- Covers the air slots beside the camera of a robotic mower from behind, against rain, insects and grass dust, yet lets warm air through.
- One on each side of the camera, in mirrored positions. Datum: camera axis, u sideways, v up, mm.
- Seven slots between v −19.8 and 13.4. Their inner ends run from u 48.8 at the bottom to 43.4 at the top. Their outer ends lie at u 59.3 at the bottom, 61.8 at v −13.4, and 48.4 at the top.
- The flat wall behind them is free from a funnel's opening, u 45.7 at v −18.5 to 40.3 at v 12.1, out to u 65 at v −18.5, 65.7 at v −13.4 and 53.7 at v 12.1. It runs on for 4 mm above and below the slots.
- Must hold against splashes from a hose.
- 40,000 a year.

A woven mesh holds back the drops, insects and grass dust that the slots would let in. I use 0.4 mm water-repellent polyester with an adhesive edge, die cut from the roll.

The outline follows the slot field with about 2 mm of margin, which is the width left for the adhesive. It has five corners: straight along the funnel, and bent once on the outer side where the slots are longest. It stays about 1 mm clear of the funnel's opening, so the edge can't lift there.

The piece is flat and the same on both faces apart from the adhesive. One die therefore serves both sides of the camera: the second piece is turned over, with the adhesive on its other face. Corner radii of 1 to 2 mm keep the edge from peeling.

A direct jet will still push some water through, so the boards behind need their own protection.

CAD program (CadQuery, mm):

```python
"""Grille mesh."""

import cadquery as cq

MESH, MESH_T = [(47.4, -22, 1), (60.5, -22, 2), (64.3, -14, 2), (50, 15.6, 2), (40.8, 15.6, 1)], 0.4  # behind the slots

# Water-repellent polyester mesh that keeps rain off the boards in the hood
mesh = cq.Workplane("XY").polyline([(x, y) for x, y, r in MESH]).close().extrude(MESH_T)
for x, y, r in MESH:
    mesh = mesh.edges(cq.selectors.NearestToPointSelector((x, y, MESH_T / 2))).fillet(r)

result = mesh
```
